- Backs a foam pad that wipes a toilet bowl's rim, inside the closed seat cover.
- Datum: midway between two sliders, at their undersides.
- Sliders: 20 mm wide, 78 mm long, centred 157 mm to each side. Each has pilot holes for 2.9 mm tapping screws, 25 mm before and behind its middle.
- They travel 295 mm forward. At the front end of travel, the bowl's front rim lies from 70 to 97 mm ahead of the datum.
- The rim is 11.5 mm below the datum and 370 mm wide outside. The pad is 10 mm thick and must be squeezed by 1 to 2 mm.
- Room: 177 mm to each side; 93 mm ahead at the front end of travel, where the cover's corners have a radius of 46 mm.
- Push: 30 N, 60 N at peak.
- Water and detergent. Quantity: one.

The pad has to reach the front rim while the sliders' own ends stop 31 mm short of it. So the plate runs 87 mm ahead of the datum and only 33 mm behind, 120 mm in all. Its 350 mm width covers most of the rim and leaves 2 mm to the walls on each side.

Thickness follows from the squeeze: 3 mm of plate and 10 mm of pad in an 11.5 mm gap press the foam by 1.5 mm. The foam is then the spring, and the plate needs no suspension.

A flat blank is enough, laser-cut from 5052-H32 and black anodised against detergent. The front corners have a radius of 40 mm to follow the cover, the rear ones 3 mm. Four 3.4 mm holes, 314 x 50 mm apart, take the screws into the sliders. The plate ties both sliders together.

CAD program (build123d, mm):

```python
"""Wiper plate. The origin is the middle of its underside, 27 mm ahead of the brief's datum and 3 mm below it; -Y points forward."""

from build123d import *

SIDES = (-1, 1)
ROD_X = 157
SHEET_T = 3
BACK_PLATE_Y = -175
SLIDER_L = 78
SLIDER_SCREWS = 50
BUMPER_L = 10
BUSH_FLANGE = 1
SLIDER_Y = BACK_PLATE_Y - SHEET_T - BUMPER_L - BUSH_FLANGE - SLIDER_L / 2
WIPER_W = 350
WIPER_L = 120
WIPER_Y = -255
WIPER_R = 40
CLEAR = {3: 3.4, 4: 4.5, 5: 5.5, 6: 6.6, 8: 9}


def grid(pitches, x=0, y=0):
    return [(x + a * pitches[0] / 2, y + b * pitches[1] / 2) for a in SIDES for b in SIDES]


WIPER_SCREWS = grid((2 * ROD_X, SLIDER_SCREWS), 0, SLIDER_Y - WIPER_Y)


def wiper_outline(hole):
    with BuildSketch() as outline:
        Rectangle(WIPER_W, WIPER_L)
        fillet(outline.vertices().group_by(Axis.Y)[0], WIPER_R)
        fillet(outline.vertices().group_by(Axis.Y)[-1], 3)
        with Locations(*WIPER_SCREWS):
            Circle(hole / 2, mode=Mode.SUBTRACT)
    return outline.sketch


with BuildPart() as plate:
    extrude(wiper_outline(CLEAR[3]), amount=SHEET_T)

result = plate.part
```
